- Last gear of a drive in a fork arm. The same gear serves the shaft that turns the forks and the one that shifts the arm.
- Datum: shaft axis and the shaft's shoulder under the gear. The toothed end stands on it on the shaft that turns the forks, the hub's end on the one that shifts the arm.
- Gearmotor: 260 N m through an idler, or 80 N m directly, from an 18-tooth pinion, module 3, 20 degrees, 30 mm wide. Centre distances follow this gear.
- Needed at the shaft: 560 N m rated, 900 N m peak, with 93 % efficiency.
- Shaft: 45 mm, two DIN 6885 keys of 14 x 9 x 56 mm, opposite each other.
- Side walls stand 140 mm apart, with the shaft midway.
- The shaft offers 60 mm of seat.
- Starts and stops all day, greased; 120 a year.

The ratio comes first: 560 / (260 x 0.93) = 2.32, so an 18-tooth pinion needs 42 teeth, which give 564 N m. The tip diameter is then 132 mm and leaves 4 mm to each wall.

At the 900 N m peak the teeth carry 900 / 0.063 = 14.3 kN over 30 mm. Root stress is about 400 MPa, which calls for case-hardened 16MnCr5. The face is as wide as the pinion's, as more would not touch.

Thirty millimetres is too short for the keys, so a hub of 66 x 30 mm makes up the 60 mm seat. Two opposite keyways bring the pressure on the keys to about 136 MPa at peak; one alone would double it. The gear is turned, hobbed and broached, then hardened and ground in the bore, so that the teeth run true to the shaft.

The part in FreeCAD (millimetres):

```python
"""Spur gear. Its toothed end lies on z = 0 and the hub points up, as on the shaft that turns the forks; on the one that shifts the arm it is turned over."""

import math
import FreeCAD as App
import Part
from FreeCAD import Vector

SIDES = (-1, 1)
Z = Vector(0, 0, 1)
LEAD_IN = 0.8
KEYS = {25: (8, 7, 4, 3.3, 0.3), 45: (14, 9, 5.5, 3.8, 0.5)}  # DIN 6885 A by shaft: width, height, depth in the shaft and in the hub, chamfer
KEY_TURNS = {25: (0,), 45: (0, 180)}  # the larger hubs have two keys
MODULE = 3
GEAR_TEETH = 42
BACKLASH = 0.2
GEAR_BORE = 45
GEAR_HUB = (66, 30)
GEAR_W = 30


def tangent_arc(start, tangent, end):
    """An arc that leaves its start along the tangent."""
    chord = end - start
    length = chord.Length
    along, way = Vector(tangent).normalize(), Vector(chord).normalize()
    middle = start + (along + way) * (length / (2 * (1 + along.dot(way))))
    return Part.Arc(start, middle, end).toShape()


def toothed(module, teeth):
    """Involute teeth of 20 degrees with rounded roots, the first on +x."""
    pitch, pressure = module * teeth / 2, math.radians(20)
    base, tip, root = pitch * math.cos(pressure), pitch + module, pitch - 1.25 * module
    foot = math.hypot(base, pitch * math.sin(pressure) - module / math.sin(pressure))

    def flank(r, tooth, side):
        roll = math.acos(base / r)
        half = (math.pi * module / 2 - BACKLASH) / (2 * pitch) + math.tan(pressure) - pressure - math.tan(roll) + roll
        return App.Rotation(Z, 360 * tooth / teeth + side * math.degrees(half)).multVec(Vector(r, 0, 0))

    def floor(tooth, side):
        return App.Rotation(Z, 360 * (tooth + side / 2) / teeth).multVec(Vector(root, -side * 0.07 * module, 0))

    edges = []
    for k in range(teeth):
        for side in SIDES:
            curve = Part.BSplineCurve()
            curve.interpolate([flank(foot + (tip - foot) * f, k, side) for f in (0, 0.15, 0.4, 0.7, 1)])
            edges.append(curve.toShape())
            edges.append(tangent_arc(floor(k, side), floor(k, side).cross(Z) * side, flank(foot, k, side)))
        edges.append(Part.Arc(*[flank(tip, k, side) for side in (-1, 0, 1)]).toShape())
        edges.append(Part.LineSegment(floor(k, 1), floor(k + 1, -1)).toShape())
    return Part.Face(Part.Wire(Part.sortEdges(edges)[0]))


def bored(diameter, length):
    """The space of a bore along z, with a lead-in at each end."""
    r = diameter / 2
    return Part.makeCylinder(r, length - 2 * LEAD_IN, Vector(0, 0, LEAD_IN)).multiFuse([
        Part.makeCone(r + LEAD_IN, r, LEAD_IN),
        Part.makeCone(r, r + LEAD_IN, LEAD_IN, Vector(0, 0, length - LEAD_IN)),
    ])


def keyed_gear(module, teeth, width, shaft, hub):
    length, (key, _, _, depth, _) = width + hub[1], KEYS[shaft]
    body = toothed(module, teeth).extrude(Z * width)
    body = body.fuse(Part.makeCylinder(hub[0] / 2, hub[1], Vector(0, 0, width)))
    body = body.cut(bored(shaft, length))
    for turn in KEY_TURNS[shaft]:
        keyway = Part.makeBox(shaft / 2 + depth, key, length, Vector(0, -key / 2, 0))
        body = body.cut(keyway.rotated(Vector(0, 0, 0), Z, turn))
    return body.removeSplitter()


gear = keyed_gear(MODULE, GEAR_TEETH, GEAR_W, GEAR_BORE, GEAR_HUB)

result = gear
Part.show(result)
```
